A desk lamp has its pole at the rear of a light plastic base and would tip backward too easily. This part is the ballast inside the base.

Datum: centre of the base, y to the rear, z from the table.

- It must resist tipping about the rear feet's edge, at y = 78 mm, with at least 0.2 N m.
- Its mass is at most 210 g.
- It lies on the cover's flat face at z = 4 mm and is held down by ribs at z = 8 mm.
- Two round cups of the cover, 8 mm in diameter, rise through this space at x = ±42, y = −42 mm and must locate it.
- The room in plan is a 158.8 mm square with 61.9 mm corner radii. Behind y = 40 mm it is taken by the pole's bracket.
- Indoor air, no wetting.
- 100,000 a year.

Moment per gram decides the place. A plate centred on the base has a lever of 78 mm and needs 0.2 / (9.81 x 0.078) = 260 g, which is over the limit. I put it at the front, from y = −77 to −20 mm, where its centre is 124 mm from the feet's edge. At 184 g it gives 1.80 N x 0.124 m = 0.22 N m.

Mild steel S235 is cheap and dense enough for this space. The plate is 3.5 mm thick in a gap of 4 mm. Rolled plate varies by about 0.2 mm, so with a 4 mm plate a thin one could rattle and a thick one would hold the cover off its seam. Soft foam tape, 1 mm thick, lies on top where the ribs bear and takes up the 0.3 to 0.7 mm that is left. The rear edge is at y = −20 mm to make up for the thinner plate: a thin one of 3.3 mm still gives 0.21 N m, where an edge at y = −25 mm would leave it 0.19 N m. One stroke of a die cuts outline and holes.

The front corners are cut off to follow the rounded base, and all corners have 5 mm radii for the die. The two 9 mm holes leave 0.5 mm round the cups and are well over the plate's thickness, so the punches are sturdy. Tumbling removes the burrs, and zinc plating stops rust.

CAD program (OpenSCAD, mm):

```openscad
// Weight. A plate in the front of the base, as far from the pole as it can lie.
//
// Its underside is at z = 0 here, which is 4 mm above the table; x and y are the base's.

$fn = 96;

SEAM_Z = 4;
CHANNEL_Z = 10;
FLOOR_T = 2;
UNDER_Z = CHANNEL_Z - FLOOR_T;
WEIGHT_PLAY = 0.5;  // taken up by 1 mm of soft foam tape on top, where the ribs bear
WEIGHT_SIDE = [[34, -77], [70, -45], [70, -20]];  // corners of its right half
WEIGHT_R = 5;
WEIGHT_T = UNDER_Z - SEAM_Z - WEIGHT_PLAY;
COVER_GRID = 84;
WEIGHT_HOLE = 9;
eps = 0.01;

function weight_corners() = concat(
    WEIGHT_SIDE,
    [for (i = [len(WEIGHT_SIDE) - 1 : -1 : 0]) [-WEIGHT_SIDE[i][0], WEIGHT_SIDE[i][1]]]
);

module weight() {
    difference() {
        linear_extrude(WEIGHT_T)
            offset(r = WEIGHT_R)
                offset(delta = -WEIGHT_R)
                    polygon(weight_corners());

        for (x = [-COVER_GRID / 2, COVER_GRID / 2])
            translate([x, -COVER_GRID / 2, -eps])
                cylinder(d = WEIGHT_HOLE, h = WEIGHT_T + 2 * eps);
    }
}

weight();
```
